In a robot's wrist, a hollow shaft joins a mitre gear to a spur gear while a second shaft, 17 mm across, turns independently inside it. Distances run from the mitre gears' common apex: the mitre gear's 35 mm bore lies at 35 to 53 mm, a pair of 35 mm angular contact bearings at 53 to 73 mm, and the spur gear at 73 to 93 mm, boss included. At 33.8 mm a needle thrust bearing may bear on the shaft's end. Needle bearings 23 mm outside and 12 mm long support the inner shaft. The torque reaches 41 N m at 1,000 rpm, and at the other of the two places 23 N m at 1,800 rpm; 6,000 are needed a year.

One plain tube serves both places: 59.2 mm long, from the thrust bearing's face to the outer end of the spur gear. With a single outside diameter, the gears and bearings go on from the ends and butt against each other, with no shoulders to machine.

The outside is ground to 35.01 mm for a light press in the bearings. The bore is ground to 22.97 mm, which holds a needle bearing at each end. That leaves a 6 mm wall.

Each gear has a 6 × 6 × 14 mm key in a seat 3 mm deep, so half the wall remains under it. At 41 N m the key's side carries 2.3 kN on 8 × 3 mm, about 98 MPa. This is why I use 42CrMo4 and not a mild steel; twist in the tube itself is only about 6 MPa.

The part in FreeCAD (millimetres):

```python
"""Quill, along Z: the mitre gears' apex is at the origin, and distances from it run towards -Z."""

import FreeCAD as App
import Part
from FreeCAD import Vector
import math

LEAD_IN = 0.5
TIGHT = 0.03
SNUG = 0.01
CHEEK_WIDTH = 14
QUILL_GEAR_Y = -79
SMALL_MITRE_BACK = 34
MITRE_BOSS = 6
QUILL_D = 35
KEY_6 = (6, 6, 14)  # width, height, length
HK1712_OUTSIDE = 23
AXK2035_WIDTH = 5.75
THRUST_PLAY = 0.05
LARGE_MITRE_KEY = 46
QUILL_Y = (QUILL_GEAR_Y - CHEEK_WIDTH, MITRE_BOSS - SMALL_MITRE_BACK - THRUST_PLAY - AXK2035_WIDTH)
QUILL_KEYS = (QUILL_GEAR_Y - 5.5, -LARGE_MITRE_KEY)


def keyseat(key, d, z):
    """The seat of a key in a shaft along Z, on its +x side, with its middle at z."""
    width, height, length = key
    r = width / 2 - 0.01
    y0, z0 = width / 2 - r, length / 2 - r
    floor = d / 2 - height / 2

    turns = []
    for cy, cz, start in ((y0, z0, 0), (-y0, z0, 90), (-y0, -z0, 180), (y0, -z0, 270)):
        angles = [math.radians(start + a) for a in (0, 45, 90)]
        turns.append([Vector(floor, cy + r * math.cos(a), z + cz + r * math.sin(a)) for a in angles])

    edges = []
    for turn, following in zip(turns, turns[1:] + turns[:1]):
        edges.append(Part.Arc(*turn).toShape())
        edges.append(Part.LineSegment(turn[-1], following[0]).toShape())
    return Part.Face(Part.Wire(edges)).extrude(Vector(height / 2 + 1, 0, 0))


bottom, top = QUILL_Y
base = Vector(0, 0, bottom)
quill = Part.makeCylinder((QUILL_D + SNUG) / 2, top - bottom, base)
quill = quill.cut(Part.makeCylinder((HK1712_OUTSIDE - TIGHT) / 2, top - bottom, base))

# a lead-in on every outer edge
rims = [e for e in quill.Edges if isinstance(e.Curve, Part.Circle)]
quill = quill.makeChamfer(LEAD_IN, rims)

for y in QUILL_KEYS:
    quill = quill.cut(keyseat(KEY_6, QUILL_D, y))

result = quill
Part.show(result)
```
